- Rotor shaft of a 400 W servo motor, 6000 rpm at most.
- Datum: the motor's mounting face, z rearward.
- Machine side: 14 h6 from z = -30; key 5 x 5 x 14 centred at z = -21; M5 thread in the end, 8 deep. An oil seal runs on the 14 at z = -3 to 1.
- Front bearing: bore 15, z 3.5 to 12.5, inner ring 20.4 across.
- Rotor core with end plates: bore 16, z 13.5 to 59.5, pressed on from the rear. A 3 wide tongue reaches in to radius 7.15.
- Rear bearing: bore 12, z 68 to 76, inner ring 17.1 across.
- Encoder hub: bore 8.02, floor at z 82.2, drawn on by an M3 screw. A 2 mm dowel at z 79.5 reaches in to radius 3.
- Key, tongue and dowel must keep the same angles in every motor.
- Loads: 245 N across at z = -25, 74 N along, 4.46 N m peak.
- 100,000 a year.

Bending is worst near the front bearing: 245 × 27 / 269 mm³ = 25 MPa at the end of the 14 length. Peak torque adds 8 MPa of shear. Plain C45 is ample for that, so the neighbours set the diameters. It is too soft for the oil seal, though: at 6000 rpm the 14 runs under the lip at 4.4 m/s, which calls for 55 HRC, and untreated C45 has less than 25. The seal's track, z = -4 to 1, is therefore induction-hardened to 55 HRC before it is ground.

An 18 mm collar between front bearing and core is the only high point. Everything else steps down from it: 15 and 14 forward, 16, 15.5, 12 and 8 rearward. Core and bearings go on from their own ends to shoulders, and both shoulders for the bearings stay below their inner rings.

The core's seat is knurled and 16.06 across, so that it grips the laminations. The 14 length, both journals and the stub are ground, with reliefs 0.2 deep at the bearings' shoulders for the wheel. The threaded holes have 60° countersinks as grinding centres, 7 across at the M5 and 4.6 at the M3, which leaves 0.5 to the dowel's slot. In 90° countersinks, 5.8 and 3.8 across, a 60° centre would bear only on their inner edge, at the thread.

The slots for key, tongue and dowel lie in one line, so they are milled without turning the shaft. The stub ends at z 81.8, 0.4 short of the hub's floor, so the screw clamps the hub against the bearing.

The model, in CadQuery:

```python
"""Shaft. The core's seat has a straight knurl; seal track, journals and stub are ground. Its three slots lie in one line.

The seal track, z = -4 to 1, is induction-hardened to 55 HRC before it is ground.
"""

import cadquery as cq

lead_in = 0.4
pin_room = 2.1
shaft_d, shaft_out = 13.995, 30
key_w, key_l, key_depth, key_z = 5, 14, 3, -21
tip_thread, tip_thread_l, tip_drill_l = 5, 8, 11
tip_centre_d, stub_centre_d = 7, 4.6  # 60° countersinks, in which the shaft is held for grinding
washer_z = 2
washer_h = 1.5
front_bore = 15
front_w = 9
front_z = washer_z + washer_h
relief_w, relief_depth = 0.7, 0.2  # undercut at a shoulder
journal_fit = 0.006
layers = 84
sheet_t = 0.5
stack_z = 15.5
stack_l = layers * sheet_t
stack_end = stack_z + stack_l
core_bore = 16
core_fit = 0.06
tongue_w = 3
tongue_r = 7
plate_t = 2
collar_d, neck_d = 18, 15.5
rear_bore = 12
rear_w = 8
rear_z = 68
stub_d, stub_end, stub_thread_l, stub_drill_l = 7.99, 81.8, 6.5, 8
hub_pin_z = 79.5
stub_slot_r = 2.8
rear_end = rear_z + rear_w


def side(x, z):
    """A plane parallel to the axis, at x from it: its x runs across the shaft, its y along it, its z outward."""
    return cq.Workplane("YZ", origin=(x, 0, z))


core_z, core_end = stack_z - plate_t, stack_end + plate_t
shaft_steps = [  # (diameter, from z, to z)
    (shaft_d, -shaft_out, washer_z), (front_bore + journal_fit, washer_z, front_z + front_w), (collar_d, front_z + front_w, core_z),
    (core_bore + core_fit, core_z, core_end + 0.5), (neck_d, core_end + 0.5, rear_z), (rear_bore + journal_fit, rear_z, rear_end - 0.3), (stub_d, rear_end - 0.3, stub_end)]
shaft_reliefs = [(front_bore, front_z + front_w - relief_w), (core_bore, core_z), (rear_bore, rear_z)]  # (diameter, from z)
ground_d = (shaft_d, front_bore + journal_fit, rear_bore + journal_fit, stub_d)


def shaft_profile():
    """(radius, z) from tip to stub: each step has a lead-in on the end that faces away from the collar."""
    corners = []
    for d, a, b in shaft_steps:
        r, c = d / 2, lead_in if d in ground_d else 0.25
        corners += [(r - c, a), (r, a + c)] if a < core_z else [(r, a)]
        corners += [(r, b - c), (r - c, b)] if b > core_z else [(r, b)]
    return corners


shaft_slots = [  # (width, radius of the floor, z of both ends' centres): for the key, the core's tongue and the hub's dowel
    (key_w, shaft_d / 2 - key_depth, key_z - (key_l - key_w) / 2, key_z + (key_l - key_w) / 2),
    (tongue_w, tongue_r, stack_z, rear_z + 1), (pin_room, stub_slot_r, hub_pin_z - 0.3, stub_end + 1)]

shaft = (
    cq.Workplane("XZ")
    .polyline([(0, -shaft_out), *shaft_profile(), (0, stub_end)])
    .close()
    .revolve(360, (0, 0, 0), (0, 1, 0))
)

for d, z in shaft_reliefs:
    shaft = shaft.cut(
        cq.Workplane("XY", origin=(0, 0, z))
        .circle((d + 1) / 2)
        .circle(d / 2 - relief_depth)
        .extrude(relief_w)
    )

shaft = (
    shaft
    .faces("<Z").workplane().cskHole(tip_thread, tip_centre_d, 60, depth=tip_thread_l)
    .faces("<Z").workplane().hole(4.2, tip_drill_l)
    .faces(">Z").workplane().cskHole(3, stub_centre_d, 60, depth=stub_thread_l)
    .faces(">Z").workplane().hole(2.5, stub_drill_l)
)

for width, floor, a, b in shaft_slots:
    shaft = shaft.cut(side(floor, (a + b) / 2).slot2D(b - a + width, width, 90).extrude(collar_d / 2))

result = shaft
```
